- Cover over the spinning blades of a robot mower. It keeps feet and hands out from above and the sides, but standing grass must get in from the front.
- Datum: the disc's axis; z 0 is the underside of the motor's cup.
- Cup: flat, 70 mm across. Holes for M4 at 60°, 180° and 300° on a 40 mm circle are free; their threads are in the motor above, from z 4 to 9.5. At 0°, 120° and 240° screw heads 8 mm across stand out.
- A rubber cuff round the cup, 74.3 mm across, z 1 to 7, has to be squeezed by 0.25 mm all round.
- Blades sweep 220 mm, underside at z -24. The disc's highest point is at z -13; its hub, 16 mm across, reaches z -6.
- Room: housing floor at z 16, a wall 126 mm behind the axis. In front, the ribs of a sliding bumper part slope down from z 11 at 72 mm ahead of the axis to z 3 at 128 mm.
- A root may stop the rim with the drives' 160 N. Stones, wet clippings.
- 50,000 yearly.

A stiff bowl that wet clippings don't attack: PP-GF30, injection moulded, with a 4 mm wall.

The rim is 242 mm across and reaches 6 mm below the blades, with about 5 mm between it and their tips. In front a mouth nearly 160 mm wide cuts the rim back to about the blades' own height, so grass arrives upright. That mouth is where the guard protects least, and it has to pass the probe test.

Three M4 screws hold it. A push of 160 N at the rim, 30 mm below the cup, pulls the hardest-loaded one with about 60 N. Three 9 mm holes clear the motor's screw heads, and a 26 mm bore the shaft. Eight ribs on top stiffen the flat part and stay 11 mm under the housing's floor. A collar 6 mm high squeezes the rubber cuff onto the cup, so the cuff needs no clamp.

The model, in FreeCAD:

```python
"""Guard, about the disc's axis. Here z counts from the lawn, with the blades at their highest: the brief's z 0, the cup's underside, is at CUP_Z = 84."""

import math
import FreeCAD as App
import Part
from FreeCAD import Vector

WALL = 4
DRAFT = 1
CLEAR = {2.9: 3.4, 3.5: 4, 4.2: 4.6, 4: 4.5}
DISC_Z = 61.2
GUARD_R, GUARD_Z, GUARD_FOOT, GUARD_MOUTH = 121, 80, 54, 80  # its rim reaches below the blades, except in front, where the grass comes in
CUP_R = 37
CUP_TOP = 173
BLADE_MOTOR_PCD = 40
DRUM_R = 62
CUFF_WALL = 1.6
CUFF_SQUEEZE = 0.25


def tan(angle):
    return math.tan(math.radians(angle))


def polar(r, angle):
    return r * math.cos(math.radians(angle)), r * math.sin(math.radians(angle))


def outline(corners):
    """A face in the XZ plane through corners (x, z) or (x, z, radius)."""
    points = [Vector(c[0], 0, c[1]) for c in corners]
    ends, arcs = [], []
    for k, p in enumerate(points):
        radius = corners[k][2] if len(corners[k]) > 2 else 0
        if not radius:
            ends.append((p, p))
            arcs.append(None)
            continue
        a = (p - points[k - 1]).normalize()
        b = (points[(k + 1) % len(points)] - p).normalize()
        half = a.getAngle(b) / 2
        reach = radius * math.tan(half)
        start, end = p - a * reach, p + b * reach
        middle = p + (b - a).normalize() * (radius / math.cos(half) - radius)
        ends.append((start, end))
        arcs.append(Part.Arc(start, middle, end).toShape())
    edges = []
    for k, arc in enumerate(arcs):
        edges.append(Part.makeLine(ends[k - 1][1], ends[k][0]))
        if arc:
            edges.append(arc)
    return Part.Face(Part.Wire(edges))


def mirrored(corners):
    """A whole outline from the corners of its right half."""
    return corners + [(-c[0], *c[1:]) for c in corners[::-1]]


def oblong(x, y0, y1, z):
    """A wire at height z, from -x to x and from y0 to y1."""
    return Part.makePolygon([Vector(x, y0, z), Vector(x, y1, z), Vector(-x, y1, z), Vector(-x, y0, z), Vector(x, y0, z)])


def lathe(points):
    """A round piece from half its section, in (radius, z) points."""
    return outline(points).revolve(Vector(0, 0, 0), Vector(0, 0, 1), 360)


def round_cut(d, at=(0, 0)):
    """A hole through everything."""
    return Part.makeCylinder(d / 2, 320, Vector(*at, -20))


CUP_Z = GUARD_Z + WALL
MOTOR_HOLES = [polar(BLADE_MOTOR_PCD / 2, 60 * k) for k in range(6)]  # three screws hold the motor in its cup, and three the guard


def cup_r(z):
    return CUP_R - (CUP_TOP - z) * tan(DRAFT)


def guard_line(inset=0):
    return [(0, CUP_Z - inset), (GUARD_R - 9 - inset * 0.7, CUP_Z - inset, 8 - inset), (GUARD_R - inset * 1.1, GUARD_FOOT)]


def guard_mouth():
    face = outline(mirrored([(GUARD_MOUTH + 4, GUARD_FOOT - 1), (GUARD_MOUTH, DISC_Z, 3)]))
    return face.extrude(Vector(0, GUARD_R + 40, 0))


def rib():
    """It narrows upward by its draft."""
    z0, z1 = CUP_Z - 1, CUP_Z + 5
    inset = (z1 - z0) * tan(DRAFT)
    x, y0, y1 = 1.1, DRUM_R - 4, GUARD_R - 18
    return Part.makeLoft([oblong(x, y0, y1, z0), oblong(x - inset, y0 + inset, y1 - inset, z1)], True, True)


guard = lathe([(13, CUP_Z), *guard_line()[1:], *guard_line(WALL)[:0:-1], (13, GUARD_Z)])
# Its collar squeezes the bellows' cuff onto the cup
grip = cup_r(CUP_Z + 5) + CUFF_WALL - CUFF_SQUEEZE
collar = lathe([(grip, CUP_Z), (grip + 2.4, CUP_Z), (grip + 2.3, CUP_Z + 6), (grip + 0.7, CUP_Z + 6), (grip + 0.05, CUP_Z + 5)])
ribs = [rib().rotated(Vector(0, 0, 0), Vector(0, 0, 1), 45 * k) for k in range(8)]
guard = guard.fuse([collar, *ribs]).removeSplitter()
guard = guard.cut([guard_mouth(), *(round_cut(9, p) for p in MOTOR_HOLES[::2]), *(round_cut(CLEAR[4], p) for p in MOTOR_HOLES[1::2])])

result = guard
Part.show(result)
```
